A vehicle carries parcel lockers on both sides, back to back. One wall separates them. Datum: the middle of its length, x forward along it; z is height above the road.

- Floor at z = 720.5, ceiling at 1,250.
- End bulkheads with inner faces at x = ±759.25. The wall is riveted to both with 4 mm rivets at z = 790 and 1,200, 12 mm off its middle plane: to the right at the front end, to the left at the rear.
- Three dividers on each side are riveted to it at the same heights: on the right at x = -392, -12 and 368, on the left at 392, 12 and -368.
- Shelves end 2 mm from its faces. The lowest are 220 mm above the floor, and 330 in the columns next to the bulkheads.
- A 15 kg parcel may lean on it with 80 N in a bend.
- Light weight matters. Dry inside; its look doesn't matter. 200 a year.

Between dividers the wall spans only 380 mm, and at each shelf the edge behind it catches it after 2 mm. At the foot of the lowest lockers nothing does. There 80 N, spread over a strip 200 mm high, give 80 x 380 / 8 = 3,800 Nmm on 75 mm³, or 51 MPa; the sheet yields at about 190. It bulges by 15 mm at most and springs back. So 1.5 mm sheet is enough against a leaning parcel, and aluminium 5052 keeps it light, folds well and can stay bare.

The blank is laser cut with its divider and bulkhead rivet holes, 4.2 mm each, so the wall also locates the dividers. A flange of 20 mm is folded at each end for the bulkheads. The two flanges point to opposite sides: the wall then looks the same when turned half round, can't be fitted the wrong way, and both bulkheads get the same holes.

It is 1,518.5 mm long and 528.5 high, which leaves 0.5 mm to floor and ceiling. It needs no fastening there, since dividers and bulkheads hold it, and the gaps take up the folding tolerances.

CAD program (OpenSCAD, mm):

```openscad
// Centre wall.

$fn = 96;

SKIN = 3;
DECK_Z = 612;
RAIL_TOP = DECK_Z - SKIN;
PAD_T = 10;
COLUMN = 380;
ROW = 110;
FIELD_Z = 710;
FIELD_X = 2 * COLUMN;
FIELD_TOP = FIELD_Z + 5 * ROW;
SHEET = 1.5;
FLANGE = 20;
BEARER_H = 100;
FLOOR_Z = RAIL_TOP + PAD_T + BEARER_H;
FLOOR_TOP = FLOOR_Z + SHEET;
CEILING_Z = FIELD_TOP - 10;
RIVET_IN = 12;
RIVET_Z = [790, 1200];
RIVET_HOLE = 4.2;

HALF = SHEET / 2;
DIVIDER_X = [-COLUMN, 0, COLUMN];

END_X = FIELD_X - HALF;    // outside of the end flanges
BEND = 2 * SHEET;          // outer bend radius
GAP = 0.5;                 // clearance to floor and ceiling

function arc(centre, r, from, to, steps = 24) =
    [for (k = [0:steps])
        let (a = from + (to - from) * k / steps)
        centre + r * [cos(a), sin(a)]];

// The children, and the same on the other half of the vehicle.
module both() {
    for (a = [0, 180]) rotate([0, 0, a]) children();
}

// The sheet seen from above, with a flange folded to each side.
module profile() {
    centre = [END_X - BEND, HALF - BEND];
    bend = concat(
        arc(centre, BEND, 90, 0),
        [[END_X, HALF - FLANGE], [END_X - SHEET, HALF - FLANGE]],
        arc(centre, BEND - SHEET, 0, 90)
    );
    polygon(concat(bend, [for (p = bend) -p]));
}

module rivet_hole() {
    cylinder(d = RIVET_HOLE, h = 2 * SHEET, center = true);
}

module centre_wall() {
    difference() {
        translate([0, 0, FLOOR_TOP + GAP])
            linear_extrude(height = CEILING_Z - FLOOR_TOP - 2 * GAP)
                profile();

        both() for (z = RIVET_Z) {
            // dividers
            for (x = DIVIDER_X)
                translate([x - RIVET_IN, 0, z]) rotate([90, 0, 0]) rivet_hole();
            // end flange
            translate([END_X - HALF, -RIVET_IN, z]) rotate([0, 90, 0]) rivet_hole();
        }
    }
}

centre_wall();
```
